The front carrier of a toy car is made of two equal halves, and this part ties them side by side so that the axle's two bearings stay in line. Each half offers a prong at x = ±5 mm, 10 mm long and 6 mm square, with its corners rounded to 7.9 mm across. Above and below, each prong has a slot 1 mm wide that starts 2.4 mm from its tip. If one front wheel takes the car's whole weight, 0.63 N at 41.5 mm from the middle, the tie helps to keep the halves level, together with the axle and two side rails. A child pushes it on from the tips and pulls it off again. 50,000 cars are built a year.

The tie must keep two prongs parallel, so it covers their whole 10 mm length. Two round lobes, 10 mm across at 10 mm pitch, have 8 mm bores that guide the prongs' corners with 0.1 mm of play. End plates 1.5 mm thick and a 4 mm web join them.

To hold without a tight fit, each bore has two keys, 1.6 mm wide, that lie against the prong's flats near its tip. On each key a nib 0.8 mm wide reaches 0.08 mm past the flat and clicks into the slot, 2.8 mm from the tip. Closed lobes joined in a pair give little, so the catch is kept that small. Once home, the nibs stand in the slots and the part is unstressed.

It is moulded in ABS. Pins from both ends meet at the nibs' crests, so neither has to strip over them.

CAD program (FreeCAD, mm):

```python
"""Twin sleeve. It clicks over the two prongs from +y, and ties the carrier's halves together."""

import math
import FreeCAD as App
import Part
from FreeCAD import Vector

PITCH = 10
HALF = PITCH / 2
HOLE = 8  # the kit's peg hole
LEAD = 0.3  # lead-in of holes, pegs and sockets
PLAY = 0.1  # of a prong's corners in their bore; the keys leave half as much across its flats
TUBE = 6  # square tube round a socket; its corners slide into a sleeve
SLOT_END = 2.4
KEY_W, NIB_W = 1.6, 0.8  # a sleeve's two keys bear on the tube's flats, and their nibs click into its slots
TWIN_CATCH = 0.08
NIB_AT, NIB_RAMP = SLOT_END + 0.4, 0.8  # a nib's crest from the tube's end, and its ramp
LOBE_FLANGE, LOBE_WEB = 1.5, 4
PRONG_L = 10
TWIN_SEAM = 0.4


def turned(points):
    """The solid of a (radius, z) outline about z."""
    outline = [Vector(r, 0, z) for r, z in points]
    face = Part.Face(Part.makePolygon(outline + outline[:1]))
    return face.revolve(Vector(0, 0, 0), Vector(0, 0, 1), 360)


def ribs(points, width):
    """Two ribs of a (y, z) outline, at +y and -y, with their width centred on x = 0."""
    outline = [Vector(-width / 2, y, z) for y, z in points]
    rib = Part.Face(Part.makePolygon(outline + outline[:1])).extrude(Vector(width, 0, 0))
    return [rib, rib.rotated(Vector(0, 0, 0), Vector(0, 0, 1), 180)]


def tube_seat(depth, catch):
    """A sleeve's bore for a square tube, from z = 0 down to the tube's end, with a key and a nib at +y and -y."""
    r, key = HOLE / 2, (TUBE + PLAY / 2) / 2
    crest = NIB_AT - depth
    front = crest + NIB_RAMP
    room = turned([(0, 0), (0, -depth), (r, -depth), (r, -LEAD), (r + LEAD * 2 / 3, 0)])
    keys = [(key, -depth), (HALF, -depth), (HALF, front + LEAD), (key + LEAD, front + LEAD), (key, front)]
    for rib in ribs(keys, KEY_W):
        room = room.cut(rib)
    nibs = [(key, crest - LEAD), (r, crest - LEAD), (r, front), (key, front), (TUBE / 2 - catch, crest)]
    for rib in ribs(nibs, NIB_W):
        room = room.cut(rib)
    return room.removeSplitter()


def on_lobe(x, angle):
    """The point of a lobe's rim at this angle from +x."""
    return Vector(x + HALF * math.cos(angle), 0, HALF * math.sin(angle))


def rim(x, start, end):
    """An arc of a lobe's rim."""
    return Part.Arc(on_lobe(x, start), on_lobe(x, (start + end) / 2), on_lobe(x, end)).toShape()


def slab(top, y, thickness):
    """Two lobes and their web from this y on, with these edges between the lobes' tops."""
    web, up = math.asin(LOBE_WEB / 2 / HALF), math.pi / 2
    left, right = Vector(-PITCH, 0, LOBE_WEB / 2), Vector(PITCH, 0, LOBE_WEB / 2)
    upper = [
        Part.makeLine(left, on_lobe(-HALF, math.pi - web)),
        rim(-HALF, math.pi - web, up),
        *top,
        rim(HALF, up, web),
        Part.makeLine(on_lobe(HALF, web), right),
    ]
    lower = [edge.rotated(Vector(0, 0, 0), Vector(0, 1, 0), 180) for edge in upper]
    right_end = Part.makeLine(right, Vector(PITCH, 0, -LOBE_WEB / 2))
    left_end = Part.makeLine(Vector(-PITCH, 0, -LOBE_WEB / 2), left)
    face = Part.Face(Part.Wire(upper + [right_end] + lower + [left_end]))
    return face.translated(Vector(0, y, 0)).extrude(Vector(0, thickness, 0))


def lobes():
    """Two round lobes along x with their axes along y, a web through them and an end plate at each end."""
    web, up = math.asin(LOBE_WEB / 2 / HALF), math.pi / 2
    waist = [
        rim(-HALF, up, web),
        Part.makeLine(on_lobe(-HALF, web), on_lobe(HALF, math.pi - web)),
        rim(HALF, math.pi - web, up),
    ]
    flat = [Part.makeLine(Vector(-HALF, 0, HALF), Vector(HALF, 0, HALF))]
    row = slab(waist, -HALF + LOBE_FLANGE, PITCH - 2 * LOBE_FLANGE)
    plates = [slab(flat, y, LOBE_FLANGE) for y in (-HALF, HALF - LOBE_FLANGE)]
    return row.multiFuse(plates).removeSplitter()


twin = lobes()

seat = tube_seat(PRONG_L, TWIN_CATCH).rotated(Vector(0, 0, 0), Vector(1, 0, 0), 90)
for x in (-HALF, HALF):
    twin = twin.cut(seat.translated(Vector(x, -HALF, 0)))

side = 2 * TWIN_SEAM / math.sqrt(2)
seam = Part.makeBox(side, PITCH, side, Vector(-side / 2, -HALF, -side / 2))
seam = seam.rotated(Vector(0, 0, 0), Vector(0, 1, 0), 45)
for z in (-HALF, HALF):
    twin = twin.cut(seam.translated(Vector(0, 0, z)))

result = twin.removeSplitter()
Part.show(result)
```
